Job: carry a belt's idler shaft on the back of a robot axis and let the fitter tension the belt from behind. Each robot has two such axes, so 1000 a year.

Measure u along the axis from its middle, v across, and z from the axis' back face toward the belt. The wall there is 4 mm thick, with a slot along u, 23.5 mm wide and 31.5 mm long, centred on u 191.4, v 2.9. The idler turns at that centre and starts at z 3.2. Its steel shaft is held by a press fit and is 8.03 mm thick there, with a head 10 mm wide and 1.5 mm high at its rear end.

The back face has M4 threads at u 191, v ±24. An anchor block ends at u 171; its M4 screw pushes outward at v 2.9, z -4. A column stands at u 218.5.

The belt pulls the idler inward with 110 N at z 12.6. The take-up is 4 mm.

The belt pulls one way only, so one screw can push the idler out and the belt brings it back. The tensioner is therefore a sliding block on the back face, milled from 6061, tumbled and anodised.

It is 30 x 62 x 8 mm. A round spigot of 23.3 mm enters the slot with 0.1 mm a side and guides the block straight. It is 2.7 mm high and ends 0.5 mm below the idler. It also lengthens the shaft's seat: with the head sunk 1.8 mm in its counterbore, 8.9 mm of the 8 mm bore is left to hold the shaft.

Two slots, 4.5 mm wide, allow 4 mm either way for the lock screws. The belt's pull and the tension screw's push, 16.6 mm apart, tip the block with 110 x 16.6 = 1830 N mm about its outer edge, 15 mm from those screws. That is 61 N each, so two M4 hold it flat. At full take-up the block ends at u 210, clear of the column.

CAD program (FreeCAD, mm):

```python
"""Tensioner, in the brief's u, v and z, but with the axis' back face at z -20 (BACK)."""

import math
import FreeCAD as App
import Part
from FreeCAD import Vector

TRAVEL = 300
BACK = -20
SHAFT_L = 30
MOTOR_U = -189.5
BELT_PITCH = 3
BELT_TIP = 1.53
BELT_TEETH = 273
PULLEY_TEETH = 16
PULLEY_FACE = 16.4
PULLEY_HUB = 8
PULLEY_FLANGE_T = 1.2
IDLER_D = 18
IDLER_FLANGE_T = 1.2
TENSIONER_US = (176, 206)
TENSIONER_W = 62
TENSIONER_T = 8
LOCK_SPAN = 48
TAKE_UP = 4
IDLER_WINDOW = 23.5
BELT_Z = BACK + SHAFT_L - PULLEY_HUB - PULLEY_FLANGE_T - PULLEY_FACE / 2
PULLEY_R = PULLEY_TEETH * BELT_PITCH / math.tau
IDLER_R = IDLER_D / 2 + BELT_TIP
IDLER_V = IDLER_R - PULLEY_R  # this keeps the clamped run parallel to the rails
IDLER_L = PULLEY_FACE + 2 * IDLER_FLANGE_T
CLEARANCE = {3: 3.4, 4: 4.5, 5: 5.5, 6: 6.6}


def pair(span, middle=0):
    return middle - span / 2, middle + span / 2


def disc(d, zs, at=(0, 0)):
    return Part.makeCylinder(d / 2, abs(zs[1] - zs[0]), Vector(*at, min(zs)))


def belt_centres():
    """The distance from pulley to idler at which the belt has its number of teeth."""
    c = TRAVEL
    for _ in range(5):
        tilt = 2 * math.atan(IDLER_V / c)
        c = (BELT_TEETH * BELT_PITCH - PULLEY_R * (math.pi - tilt) - IDLER_R * (math.pi + tilt)) / 2
    return c


IDLER_U = MOTOR_U + belt_centres()
LOCK_U = sum(TENSIONER_US) / 2
LOCK_VS = pair(LOCK_SPAN)
SHAFT_SEAT = 8
SHAFT_HEAD = (10, 1.5)
IDLER_BOTTOM = BELT_Z - IDLER_L / 2
TENSIONER_BACK = BACK - TENSIONER_T
SPIGOT_TOP = IDLER_BOTTOM - 0.5


def back_block(span):
    block = Part.makeBox(span[1] - span[0], TENSIONER_W, TENSIONER_T,
                         Vector(span[0], -TENSIONER_W / 2, TENSIONER_BACK))
    corners = [e for e in block.Edges if abs(e.BoundBox.ZLength - TENSIONER_T) < 0.01]
    return block.makeFillet(1.5, corners)


def lock_slot(u, v):
    """A slot along u, through the block."""
    r = CLEARANCE[4] / 2
    u0, u1 = pair(2 * TAKE_UP, u)
    z = TENSIONER_BACK
    a, b = Vector(u0, v - r, z), Vector(u1, v - r, z)
    c, d = Vector(u1, v + r, z), Vector(u0, v + r, z)
    outline = Part.Wire([
        Part.LineSegment(a, b).toShape(),
        Part.Arc(b, Vector(u1 + r, v, z), c).toShape(),
        Part.LineSegment(c, d).toShape(),
        Part.Arc(d, Vector(u0 - r, v, z), a).toShape(),
    ])
    return Part.Face(outline).extrude(Vector(0, 0, TENSIONER_T))


idler = (IDLER_U, IDLER_V)
tensioner = back_block(TENSIONER_US)
tensioner = tensioner.fuse(disc(IDLER_WINDOW - 0.2, (BACK, SPIGOT_TOP), idler)).removeSplitter()
for lock_v in LOCK_VS:
    tensioner = tensioner.cut(lock_slot(LOCK_U, lock_v))

# idler shaft
tensioner = tensioner.cut(disc(SHAFT_SEAT, (TENSIONER_BACK, SPIGOT_TOP), idler))
tensioner = tensioner.cut(disc(SHAFT_HEAD[0] + 1, (TENSIONER_BACK, TENSIONER_BACK + SHAFT_HEAD[1] + 0.3), idler))

result = tensioner
Part.show(result)
```
